One flat key, carried on a rivet tool, should serve both parts that the user unscrews. Datum: the bottom edge of the key as stowed.

- Nosepiece: 12 mm hexagon, 4 mm high.
- Jaw case: 19.6 mm round with two flats 17 mm apart.
- Stowage: the key stands in a plastic slot, 1.7 x 18.8 mm at its narrowest and 28 mm deep to its rim, which must carry it. Above the rim it lies against a bottle's flat, 21.4 mm from the tool's axis.
- The bottle has a round dome there, 6.9 mm wide at its foot and 1.6 mm high, centred 57.5 mm up, to keep the key in place.
- Handles pass close by. The key must stay within a circle about the axis of 28.2 mm radius at the rim, shrinking evenly to 24.8 mm at 81 mm up.
- Turned by hand; used outdoors; 20,000 a year.

Both jobs need only a closed ring, so the key is a flat blank of C45, 1.5 mm thick, pierced and blanked in one stroke and zinc plated.

The hexagon opening is 12.3 mm across flats and lies in the foot, which is 18.5 mm wide to fit the slot. The second opening has two long flats 17.3 mm apart for the jaw case. It needs a wider ring, 25 mm, so it sits above the rim. The shoulders of that ring rest on the rim and carry the key.

Above the ring the blank narrows to 12 mm at its 81 mm tip, because the handles come closest there. Its outer face is 23 mm from the axis, so a corner 6 mm to the side lies at 23.8 mm, inside the 24.8 mm limit.

A 6.8 mm hole snaps over the bottle's dome. The thin blank springs enough to be pulled off by hand.

The model, in OpenSCAD:

```openscad
// Spanner.

$fn = 96;

NOSE_AF = 12;
CASE_D = 19.6;
CASE_AF = 17;
HOLDER_H = 29;
SPANNER_L = 81;
SPANNER_T = 1.5;
SPANNER_W = 18.5;
SPANNER_RING_W = 25;
SPANNER_TIP_W = 12;
SPANNER_RING_AT = 40.5;
SPANNER_PLAY = 0.3;
DOME_AT = 57.5;
SPANNER_HOLE = 6.8;
SPANNER_Z = 1;

// A whole outline from its right half.
function mirrored(side) = concat(
    side,
    [for (i = [len(side) - 1 : -1 : 0]) [-side[i].x, side[i].y, side[i].z]]
);

// Corners [x, y, radius] of the spanner's blank. It narrows toward its top, where the shut handles are nearest.
function spanner_outline() =
    let (
        foot = SPANNER_W / 2,
        ring = SPANNER_RING_W / 2,
        tip = SPANNER_TIP_W / 2,
        rim = HOLDER_H - SPANNER_Z  // its shoulders stand on the holder
    )
    mirrored([
        [foot, 0, 8],
        [foot, rim - 0.3, 1],
        [ring, rim + 4, 5],
        [ring, SPANNER_RING_AT + 5, 10],
        [tip, SPANNER_L, 5]
    ]);

// Corners of its two openings: a hexagon for the nosepieces, and an octagon with two long flats for the jaw case.
function spanner_rings() =
    let (
        corner = (NOSE_AF + SPANNER_PLAY) / 2 / cos(30),
        flat = (CASE_AF + SPANNER_PLAY) / 2,
        end = (CASE_D + SPANNER_PLAY) / 2,
        nose = [for (a = [0 : 60 : 300])
            [corner * sin(a), SPANNER_W / 2 + 1 + corner * cos(a), 0.8]],
        case = mirrored([
            for (p = [[flat - 4.5, -end], [flat, 4.5 - end], [flat, end - 4.5], [flat - 4.5, end]])
                [p.x, SPANNER_RING_AT + p.y, 2]
        ])
    )
    [nose, case];

function xy(corner) = [corner.x, corner.y];
function unit(v) = v / norm(v);

// Points of the arc of radius r that rounds corner p between its neighbours.
function arc(before, p, after, r) =
    let (
        u = unit(before - p),
        v = unit(after - p),
        turn = atan2(cross(v, u), -(u * v)),
        centre = p + unit(u + v) * r / cos(turn / 2),
        start = p + u * r * tan(abs(turn) / 2) - centre,
        from = atan2(start.y, start.x),
        steps = ceil($fn * abs(turn) / 360)
    )
    [for (i = [0 : steps])
        let (a = from + turn * i / steps)
        centre + r * [cos(a), sin(a)]];

// A flat shape with each corner rounded to its own radius.
module rounded(corners) {
    n = len(corners);
    polygon([
        for (i = [0 : n - 1])
            each arc(
                xy(corners[(i + n - 1) % n]),
                xy(corners[i]),
                xy(corners[(i + 1) % n]),
                corners[i].z
            )
    ]);
}

module spanner() {
    linear_extrude(height = SPANNER_T, center = true)
        difference() {
            rounded(spanner_outline());
            for (ring = spanner_rings())
                rounded(ring);
            translate([0, DOME_AT])
                circle(d = SPANNER_HOLE);
        }
}

spanner();
```
